An aluminium slider in a syringe pump runs on two ground stainless rods, 5.97 mm in diameter and 62 mm apart. Please design the bearing that goes into each of its two 8.00 mm bores. The slider is 19 mm long, and nothing may stand out at its ends.

It creeps at up to 125 mm a minute over 114 mm. A push of 129 N acts 32.3 mm from the drive screw, so the slider tips with 4.2 N m, which the two bearings take together.

A 13 mm cross bore cuts through the middle of the front bore. There a spring-loaded nut slides around the bearing, rests on it with 21 N and is kept from turning by it. Both places should take the same part.

The rods are oiled every few months, and ethanol may wash some oil off. We need 2,400 pieces a year.

Tipping sets the length. Over the slider's full 19 mm, 129 x 32.3 / 19 gives a couple of 219 N at the ends; anything shorter raises it, and friction with it. Full length also lets the front bushing bridge the 13 mm cross bore in one piece, so the nut has a round bar to rest on.

I turn it from bronze CuSn12, which runs well on stainless steel with little oil. Aluminium sliding directly on the rods would gall.

The outside is 8.03 mm, a 0.03 mm press in the 8.00 mm bore, so it needs no other fastening. Pressing closes the inside by about 0.02 mm. I therefore ream it to 6.03, which leaves about 0.04 mm of play on the 5.97 mm rod. The wall is 1 mm. Chamfers of 0.2 mm on the outer edges start it straight in its bore.

CAD program (OpenSCAD, mm):

```openscad
// Bushing.

$fn = 96;

PUSHER_L = 19;
ROD_D = 6;
BUSH_D = 8;
BUSH_PRESS = 0.03;
BUSH_BORE = ROD_D + BUSH_PRESS;  // pressing closes it by about 0.02
CHAMFER = 0.2;
eps = 0.01;

// Cylinder along z, from start to end, with both rims chamfered by c.
module round_bar(d, start, end, c = 0) {
    rotate_extrude()
        polygon([
            [0, start],
            [d / 2 - c, start],
            if (c > 0) [d / 2, start + c],
            [d / 2, end - c],
            if (c > 0) [d / 2 - c, end],
            [0, end]
        ]);
}

length = PUSHER_L;

difference() {
    round_bar(BUSH_D + BUSH_PRESS, 0, length, CHAMFER);
    round_bar(BUSH_BORE, -eps, length + eps);
}
```
